- Job: close the mouth of a stator slot behind its wires, hold them there, and insulate them from the tooth tips. The winding runs at 220 V and the steel is earthed.
- All radii are from the motor's axis. The slot is 105 mm long and starts at 16.7 mm. Its mouth, 1.8 mm wide, opens into the stator's 32 mm bore.
- Paper 0.2 mm thick already lines the side walls, with its edges at 16.8 mm. Between the papers the slot is 3.45 mm wide at its inner end and widens outward at 20 degrees.
- A rotor 31.4 mm across turns in the bore at up to 24,000 rpm. Nothing may come through the mouth.
- The wires stay straight for 2 mm beyond each end of the steel.
- It goes in along the slot together with the wires, and varnish follows. Temperatures reach 120 °C.
- Quantity: 54,000 a year, 18 to a motor.

A flat strip would close the mouth, but a wire could still work past its edge and touch a tooth beside the lining. So I fold the paper into a channel. Its web covers the mouth, and its two legs reach 3 mm up the slot, inside the lining. A leak from wire to steel then has to creep almost 3 mm between two papers.

The web is 3.45 mm wide over a mouth of 1.8 mm. It therefore rests on the tooth tips for about 0.8 mm each side, corners included, and cannot drop towards the rotor. The legs lean out with the slot's walls, so the wires press them against the lining.

The channel is 109 mm long and covers the 2 mm of straight wire beyond each end of the core.

It is aramid paper, die-cut and folded: it takes the heat, slides in without tearing and bonds with the varnish. A thickness of 0.2 mm leaves the space to the copper.

The model, in OpenSCAD:

```openscad
// Slot wedge. A channel that wraps the wires and laps the liner on both sides.

$fn = 96;

STATOR_D = 62;
STACK = 105;
SLOTS = 18;
TOOTH_W = 2;
SLOT_FROM = 16.7;
LINER_T = 0.2;
WEDGE_T = 0.2;
WEDGE_BEND = 0.2;
WEDGE_LAP = 3;
CUFF = 2;
SLOT_LEAN = 180 / SLOTS;

// Half the width of a slot between parallel teeth, at x.
function slot_half(x, inset) =
    x * tan(SLOT_LEAN) - (TOOTH_W / 2 + inset) / cos(SLOT_LEAN);

// The mouth end of one stator slot, along +x from start to well past the wedge.
module slot_section(start, inset = 0) {
    end = SLOT_FROM + 2 * WEDGE_LAP;
    mouth = slot_half(start, inset);
    back = slot_half(end, inset);
    polygon([[start, -mouth], [end, -back], [end, back], [start, mouth]]);
}

// The mouth end of a lined slot, with its corners bent round.
module wedge_section(inset) {
    bend = WEDGE_BEND + WEDGE_T - inset;
    offset(r = bend) offset(delta = -bend)
        slot_section(SLOT_FROM + inset, LINER_T + inset);
}

translate([0, 0, -CUFF])
    linear_extrude(STACK + 2 * CUFF)
        intersection() {
            difference() {
                wedge_section(0);
                wedge_section(WEDGE_T);
            }
            // as far as the wedge reaches
            square([2 * (SLOT_FROM + WEDGE_LAP), STATOR_D], center = true);
        }
```
